This is the fixed conductor between a ship's busbar and a 4000 A draw-out breaker. It passes through an insulating block. Measure from the block's rear face, at the conductor's mid-height and mid-thickness.

Behind the face, an upright busbar bolts flat to its side with four M12 in a vertical line, 37 back, at ±20 and ±60. In front, the breaker's sprung fingers grip a blade 25 thick. They make contact 83.5 ahead, over a height of 92, and may arrive 2.5 off to either side. With no blade between them they close to 22.7, and their tips flare by 4 a side. A shutter slides 97 ahead, and the window just behind it is 66 wide and 116 high. The block's own opening is 164 high and is loaded from the rear. Two angles hold the conductor, one on each side, by two 8 mm rivets 32 ahead at ±40.

A fault pushes it sideways with 4.8 kN at the block's face. Air is 45 °C, no fan. We need 3,600 a year.

The busbar wants a tall pad and the shutter's window a low nose, so the piece is T-shaped: 160 high at the back, 100 in front. I saw it from 160 x 25 ETP copper bar, which gives the blade's thickness directly, and mill the stub with 10 mm radii at its roots.

The least section lies at the rivets: (100 - 2 x 8.1) x 25 = 2,095 mm², or 1.9 A/mm² at 4000 A. Across the busbar holes 2,650 mm² remain. The fault force acts at most 32 mm from the rivets, 154 N m, and bends that section with 18 MPa.

The nose ends 96 ahead of the block, 1 short of the shutter. Its two edges are bevelled 5 deep at 30 degrees. That takes off 2.9 a side. The fingers may be 2.5 off and, when free, stand 1.2 further in, 3.7 in all; the flare of their own tips, 4 a side, takes up the other 0.8. Tumbling breaks the edges before silver plating, which keeps the sliding faces and the bolted joint from oxidising.

The part in build123d (millimetres):

```python
"""Terminal. x runs across its thickness, y to the rear and z up. The block's rear face is y = 478; x = 0 and z = 0 are the conductor's middle."""

import math
from build123d import *

UP = (0, 0, 1)
SIDES = (-1, 1)
O = (0, 0)


def polar(centre, radius, angle):
    return centre[0] + radius * math.cos(math.radians(angle)), centre[1] + radius * math.sin(math.radians(angle))


def heading(a, b):
    return math.degrees(math.atan2(b[1] - a[1], b[0] - a[0]))


def grid(us, vs):
    return [(u, v) for u in us for v in vs]


def both(size, middle=0):
    return middle - size, middle + size


def row(count, pitch, middle=0):
    return [middle + (k - (count - 1) / 2) * pitch for k in range(count)]


CLEAR = {3: 3.4, 4: 4.5, 5: 5.5, 6: 6.6, 8: 9, 10: 11, 12: 13.5}
TERMINAL_T = 25
TERMINAL_H = 160
TERMINAL_Y = (382, 541)
BUS_HOLES = grid([515], row(4, 40))  # busbar pad: M12 clearance holes of 13.5 at 40
STUB_H, STUB_Y, STUB_R, LEAD_IN, LEAD_ANGLE = 100, 459, 10, 5, 30
RIVETS = grid([446], both(40))


def discs(diameter, points=(O,)):
    with BuildSketch() as sketch:
        with Locations(*points):
            Circle(diameter / 2)
    return sketch.sketch


def turn_at(a, b, c):
    return (heading(b, c) - heading(a, b) + 180) % 360 - 180


def outline(*corners):
    """A face through corners (u, v), or (u, v, radius) where one is rounded."""
    runs = []
    for k, corner in enumerate(corners):
        before, after = corners[k - 1], corners[(k + 1) % len(corners)]
        if len(corner) == 2:
            runs.append([corner])
            continue
        turn, way, radius = turn_at(before, corner, after), heading(before, corner), corner[2]
        square = math.copysign(90, turn)
        centre = polar(polar(corner, -radius * math.tan(math.radians(abs(turn) / 2)), way), radius, way + square)
        runs.append([polar(centre, radius, way - square + turn * share) for share in (0, 0.5, 1)])
    with BuildSketch() as sketch:
        with BuildLine():
            for k, run in enumerate(runs):
                if math.dist(runs[k - 1][-1], run[0]) > 1e-6:
                    Line(runs[k - 1][-1], run[0])
                if len(run) == 3:
                    ThreePointArc(*run)
        make_face()
    return sketch.sketch


def sketch_plane(axis, at):
    """Sketches across x are drawn in (y, z), across y in (x, z), across z in (x, y)."""
    return {"x": Plane.YZ.offset(at), "y": Plane.XZ.offset(-at), "z": Plane.XY.offset(at)}[axis]


def pad(sketch, axis, start, end, draft=0, mode=Mode.ADD):
    """Extrudes a sketch along an axis into the part being built; with draft it narrows toward the end."""
    with BuildPart() as feature:
        extrude(sketch, amount=abs(end - start), dir=UP, taper=draft)
    forward = (end > start) != (axis == "y")
    add(sketch_plane(axis, start) * (feature.part if forward else feature.part.mirror(Plane.XY)), mode=mode)


def cut(sketch, axis, start, end, draft=0):
    pad(sketch, axis, start, end, draft, Mode.SUBTRACT)


def drill(diameter, points, axis, start, end):
    cut(discs(diameter, points), axis, start, end)


(nose, end), stub, full, half = TERMINAL_Y, STUB_H / 2, TERMINAL_H / 2, TERMINAL_T / 2
with BuildPart() as piece:
    pad(outline((nose, -stub), (STUB_Y, -stub, STUB_R), (STUB_Y, -full), (end, -full), (end, full), (STUB_Y, full), (STUB_Y, stub, STUB_R), (nose, stub)), "x", -half, half)
    for side in SIDES:  # lead-in for the breaker's fingers
        cut(outline((side * half, nose), (side * (half - LEAD_IN * math.tan(math.radians(LEAD_ANGLE))), nose), (side * half, nose + LEAD_IN)), "z", -stub, stub)
    drill(CLEAR[12], BUS_HOLES, "x", -half, half)
    drill(8.1, RIVETS, "x", -half, half)

result = piece.part
```
